- Job: lead a 40 mm cable bundle up through a robot's base axis and keep it out of the reducer's grease. The tube stands still.
- Datum: the reducer carrier's seat in the top of the base, 4 mm below the rim round it, on the axis, z up.
- Base: an 80 mm bore, 10 mm deep, with a 62 mm cable hole below it.
- Reducer carrier: bolted down on that seat; its bore is 72 mm.
- Centre gear: 74 mm bore, turning at up to 1,162 rpm round the tube.
- Turret: carries a 70 × 90 × 8 lip seal at z 104 to 112 and turns at 32.5 rpm. Above the seal its opening is 76 mm.
- Grease must not get past either end.
- Quantity: 3,000 a year.

The seal sets the outside at 70 mm. That leaves 1 mm to the carrier and 2 mm to the spinning gear. A 62 mm bore continues the base's cable hole without a step, gives the 40 mm bundle 11 mm all round, and leaves a 4 mm wall.

The tube is turned from C45. Its foot is a collar 10 mm high, made 80.09 mm for a press fit in the 80 mm bore. A groove in the collar takes a 2 mm O-ring, because a press fit alone isn't a dependable grease seal. The carrier's 72 mm bore overlaps the collar and traps it.

The top ends at z 118, 6 mm above the seal. The lip of a 70 mm seal is about 68 mm before it's stretched. A plain 0.5 mm chamfer at 45° would leave the end 69 mm across, so the lip could catch and fold as the turret comes down, and then leak. The chamfer is therefore 2 mm deep and 4 mm long, which brings the end to 66 mm and still stops 2 mm above the seal. The seal's track is induction hardened and ground so the lip doesn't wear a groove. The rest is blackened.

CAD program (CadQuery, mm):

```python
"""J1 cable tube."""

import cadquery as cq

LEAD_IN = 0.5
J1_TUBE = 70
J1_TUBE_BORE = 62
J1_TUBE_TOP = 118
J1_TUBE_LEAD = (2, 4)  # depth and length; opens the turret's lip seal
J1_COLLAR = (80, 10)
TIGHT = 0.09


def steps(start, lands, inside=False, edge=LEAD_IN):
    """The line of a turned piece along (diameter, end) lands, with a lead-in at every outer corner."""
    way, points = -1 if inside else 1, []
    for k, (d, end) in enumerate(lands):
        drops = [way * (d - lands[i][0]) / 2 if 0 <= i < len(lands) else 9 for i in (k - 1, k + 1)]
        points += [(d / 2 - way * edge, start), (d / 2, start + edge)] if drops[0] > 1.5 * edge > 0 else [(d / 2, start)]
        points += [(d / 2, end - edge), (d / 2 - way * edge, end)] if drops[1] > 1.5 * edge > 0 else [(d / 2, end)]
        start = end
    return points[::way]


def grooved(diameter, middle, end):
    """The lands of a pilot with the groove of a 2 mm O-ring."""
    return [(diameter, middle - 1.35), (diameter - 3.2, middle + 1.35), (diameter, end)]


J1_TUBE_PROFILE = [*steps(-J1_COLLAR[1], [*grooved(J1_COLLAR[0] + TIGHT, -J1_COLLAR[1] / 2, 0), (J1_TUBE, J1_TUBE_TOP)])[:-2],
                   (J1_TUBE / 2, J1_TUBE_TOP - J1_TUBE_LEAD[1]), (J1_TUBE / 2 - J1_TUBE_LEAD[0], J1_TUBE_TOP),
                   *steps(-J1_COLLAR[1], [(J1_TUBE_BORE, J1_TUBE_TOP)], True)]

result = cq.Workplane("XZ").polyline(J1_TUBE_PROFILE).close().revolve(360, (0, 0, 0), (0, 1, 0))
```
